A toy dinosaur's head hangs from its body by two facing studs at the tail. This part is one stud. Datum: the flat face of the tail lug, on the stud's axis.

- The body's socket takes a round stud 6.8 mm across, standing 3.2 mm off the face.
- The lug has a round recess 4.9 mm across and 0.6 mm deep. A 1.8 mm pilot hole runs on from it, to 6 mm below the face.
- The hole suits a stock 2.3 × 6 mm thread-forming screw, whose head is 4.4 mm across and 1.91 mm high. Nothing may stand beyond the stud's end.
- Load: 27 N across the axis, half of a child's 50 N push and the head's weight. The body takes the head's tilting moment separately.
- Dry indoor use; 200,000 a year.

The socket fixes the outside, so the work lies in hiding a screw inside a 3.2 mm stud. A 4.6 mm counterbore leaves a 1 mm floor under the screw's head. The head then ends at 2.91 mm, about 0.3 mm below the rim, and the wall round it is 1.1 mm.

A spigot, 4.8 mm across and 0.6 mm long, enters the lug's recess and takes the side load off the screw. Its ring around the 2.6 mm hole has 12.8 mm² of section, so 27 N shears it at about 2 MPa.

Injection-moulded ABS suits 200,000 small round pieces. The mould parts under the head, at the lug's face. The outer rim tapers to 6.3 mm over the last 0.3 mm and leads the stud into its socket.

The part in CadQuery (millimetres):

```python
"""Dock connector."""

import cadquery as cq

SMALL_HOLE = 2.6
DOCK_D, DOCK_SPIGOT, DOCK_FLOOR = 6.8, (4.8, 0.6), 1  # each stud sits on a spigot, under a sunk screw


def make_dock_connector():
    """A stud that plugs into the dinosaur's body."""
    radius, hole, (spigot, length) = DOCK_D / 2, SMALL_HOLE / 2, DOCK_SPIGOT
    return (
        cq.Workplane("XZ")
        .polyline([
            (hole, -length), (spigot / 2 - 0.2, -length), (spigot / 2, 0.2 - length), (spigot / 2, 0), (radius, 0), (radius - 0.05, 2.9), (radius - 0.25, 3.2),
            (2.3, 3.2), (2.26, DOCK_FLOOR), (hole, DOCK_FLOOR),
        ])
        .close()
        .revolve(360, (0, 0, 0), (0, 1, 0))
    )


result = make_dock_connector()
```
